- Carries the gimbal of a rotor's control stick up and down, to change the pitch of both blades together.
- Datum: the gimbal's middle, at mid travel.
- Outside it: a stainless guide tube of 58 mm bore. The bore ends 47 mm above the datum and runs on well below.
- Two rollers, 8 mm across, stand inward from the tube at opposite sides, 6 mm below the datum and 45° from the gimbal's pins. They reach to radius 25.75 mm.
- Inside it: a gimbal ring 44 mm across and 14 mm high, tilting 8° on two 6 mm pins.
- Travel: 21 mm each way at up to 100 mm/s; the part must stop itself there.
- Force: 750 N along, 1.1 kN across. Up to about 150 °C. Three a year.

The sliding fit has to survive heat. Phosphor bronze grows almost like stainless steel, so 57.9 mm in the 58 mm bore keeps its 0.1 mm clearance; an aluminium slider would lose nearly half of it. Bronze also runs well on steel with little grease.

It is turned from hollow bar with a 47 mm bore, which clears the tilted gimbal ring. Upward it may reach only 25 mm, because 21 mm of travel then brings it within 1 mm of the bore's end. The rest of its length goes below, 37 mm, for 62 mm in all. That is a little more than its diameter, which helps it not to jam under a side load.

Two milled slots, 8.1 mm wide and 3.5 mm deep, take the rollers. They are 50 mm long, so their ends stop the travel at 21 mm each way. Under them 1.95 mm of wall remains. The pins' holes are reamed in line for a press fit.

The part in FreeCAD (millimetres):

```python
"""Slider."""

import FreeCAD as App
import Part
from FreeCAD import Vector

COLLECTIVE = 21
SLIDER_D = 57.9
SLIDER_BORE = 47
SLIDER_Z = (-37, 25)
X = Vector(1, 0, 0)
Z = Vector(0, 0, 1)


def ring_section(bore, outside, z0, z1, edge=0.5):
    """Half the section of a round piece, with its corners chamfered."""
    r0, r1 = bore / 2, outside / 2
    corners = [
        (r0, z0 + edge), (r0, z1 - edge), (r0 + edge, z1), (r1 - edge, z1),
        (r1, z1 - edge), (r1, z0 + edge), (r1 - edge, z0), (r0 + edge, z0),
    ]
    points = [Vector(r, 0, z) for r, z in corners]
    return Part.Face(Part.makePolygon(points + points[:1]))


def upright_slot(x, z, centers, width, depth):
    """A slot that stands along z, centred at (x, 0, z) and extruded along +x."""
    w, h = width / 2, centers / 2
    a, b = Vector(x, -w, z - h), Vector(x, w, z - h)
    c, d = Vector(x, w, z + h), Vector(x, -w, z + h)
    wire = Part.Wire([
        Part.Arc(a, Vector(x, 0, z - h - w), b).toShape(),
        Part.LineSegment(b, c).toShape(),
        Part.Arc(c, Vector(x, 0, z + h + w), d).toShape(),
        Part.LineSegment(d, a).toShape(),
    ])
    return Part.Face(wire).extrude(X * depth)


KEY_AZS, KEY_D, KEY_SLOT, SLOT_Z = (45, 225), 8, 3.5, sum(SLIDER_Z) / 2

slider = ring_section(SLIDER_BORE, SLIDER_D, *SLIDER_Z, 1).revolve(Vector(0, 0, 0), Z, 360)
slider = slider.cut(Part.makeCylinder(5.98 / 2, 2 * SLIDER_D, Vector(-SLIDER_D, 0, 0), X))

# their ends stop the collective
key_slot = upright_slot(SLIDER_D / 2 - KEY_SLOT, SLOT_Z, 2 * COLLECTIVE - 0.1, KEY_D + 0.1, 2 * KEY_SLOT)
for az in KEY_AZS:
    slider = slider.cut(key_slot.rotated(Vector(0, 0, 0), Z, az))

result = slider
Part.show(result)
```
